- The arm that a model builder fits to a servo to pull push rods.
- Servo shaft: 25 V teeth, 5.9 mm across the crests and 5.3 at the roots, 3.3 mm long, tapped M3.
- The servo's case ends 3.9 mm below the shaft's end, and the horn must turn clear of it.
- Screw: M3 x 6, head 5.6 mm across.
- Torque: 1.33 N m when a rudder jams.
- Builders want a choice of lever lengths up to about 16 mm, and an arm close to square with the push rod at neutral.
- Used in spray; 60,000 a year, packed loose with the servo.

Four arms on a 25-tooth spline give finer steps than one arm. A tooth is 14.4 degrees, and 90 degrees is 6.25 teeth, so changing arms shifts neutral by 3.6 degrees. The builder cuts off the arms that aren't needed.

Each arm has 1.4 mm holes at 7.5, 10.5, 13.5 and 16.5 mm. At the outer one a stall pulls 1.33 / 0.0165 = 81 N. The arms are 2.6 mm thick and widen toward the hub, to about 8.5 mm at its edge, where the bending stress is 81 x 12 / 32 = 30 MPa. That is modest for PA6-GF30, which also won't rust.

The socket is 0.03 mm tight on the spline and 3.2 mm deep, so the hub stays 0.7 mm above the case. A well 1.7 mm deep seats the screw's head, which stands 0.7 mm out of it, and leaves a 1.1 mm web to clamp. It is moulded, parting at the top face.

The model, in CadQuery:

```python
"""Cross horn; z = 0 is the hub's underside, 3.2 mm below the shaft's end, and +z points away from the servo."""

import math
import cadquery as cq

DRAFT = 0.5
LEAD_IN, EDGE = 0.2, 0.1
SPLINE_TEETH, SPLINE_D, SPLINE_ROOT, SPLINE_LAND = 25, 5.9, 5.3, 0.15  # SPLINE_LAND: of a pitch, at crest and root
HORN_THREAD = 3
HORN_H, HORN_T, HORN_HUB, HORN_REACH, HORN_TIP_R, HORN_ROOT_W = 6, 2.6, 9, 19.6, 2.2, 9
HORN_HOLES, HORN_HOLE_D = (7.5, 10.5, 13.5, 16.5), 1.4
HORN_SOCKET, HORN_GRIP = 3.2, 0.03  # the socket is HORN_GRIP smaller than the spline in diameter, at crests and roots alike
HORN_WELL_D = 6
HORN_WELL = 1.7
HORN_RING, HORN_RING_DEPTH, HORN_RIBS, HORN_RIB_W = (7.2, 8.8), 0.8, 8, 0.4
SLOPE = math.tan(math.radians(DRAFT))


def level(z):
    return cq.Workplane("XY", origin=(0, 0, z))


def spline_corners(tight=0):
    """The outline of the 25T spline, with a groove on +x."""
    root, crest, land = (SPLINE_ROOT - tight) / 2, (SPLINE_D - tight) / 2, SPLINE_LAND / 2
    pitch = 2 * math.pi / SPLINE_TEETH
    return [(radius * math.cos((k + part) * pitch), radius * math.sin((k + part) * pitch)) for k in range(SPLINE_TEETH)
            for radius, part in ((root, -land), (root, land), (crest, 0.5 - land), (crest, 0.5 + land))]


tip = HORN_REACH - HORN_TIP_R
root = HORN_ROOT_W / 2 + 0.5
arms = (
    level(HORN_H - HORN_T)
    .polyline([(0, -root), (tip, -HORN_TIP_R), (tip, HORN_TIP_R), (0, root), (-tip, HORN_TIP_R), (-tip, -HORN_TIP_R)])
    .close()
    .extrude(HORN_T)
)
horn = (
    arms.union(arms.rotate((0, 0, 0), (0, 0, 1), 90))
    .edges("|Z")
    .filter(lambda e: math.hypot(e.Center().x, e.Center().y) < tip / 2)
    .fillet(HORN_TIP_R)
)
horn = horn.union(level(HORN_H - HORN_T).polarArray(tip, 0, 360, 4).circle(HORN_TIP_R).extrude(HORN_T))
for radius in HORN_HOLES:
    horn = horn.cut(level(HORN_H - HORN_T).polarArray(radius, 0, 360, 4).circle(HORN_HOLE_D / 2).extrude(HORN_T))

hub = cq.Solid.makeCone(HORN_HUB / 2, HORN_HUB / 2 + 2 * SLOPE * (HORN_H - HORN_T), HORN_H - HORN_T)
horn = horn.union(cq.Workplane(obj=hub))

# socket of the 25T spline, a push fit
horn = horn.cut(level(0).polyline(spline_corners(HORN_GRIP)).close().extrude(HORN_SOCKET))
lead_in = cq.Solid.makeCone(SPLINE_D / 2 + LEAD_IN, SPLINE_D / 2 - 2 * LEAD_IN, 3 * LEAD_IN)
horn = horn.cut(cq.Workplane(obj=lead_in))

horn = horn.cut(level(HORN_H).circle(HORN_WELL_D / 2).extrude(-HORN_WELL))
horn = horn.cut(level(HORN_H).circle(HORN_THREAD / 2 + EDGE).extrude(-HORN_H))

ribs = (
    level(HORN_H)
    .polarArray(HORN_RING[0] / 2, 0, 360, HORN_RIBS)
    .rect(HORN_RING[0] / 2, HORN_RIB_W)
    .extrude(-HORN_RING_DEPTH)
)
ring = level(HORN_H).circle(HORN_RING[1] / 2).circle(HORN_RING[0] / 2).extrude(-HORN_RING_DEPTH).cut(ribs)

result = horn.cut(ring)
```
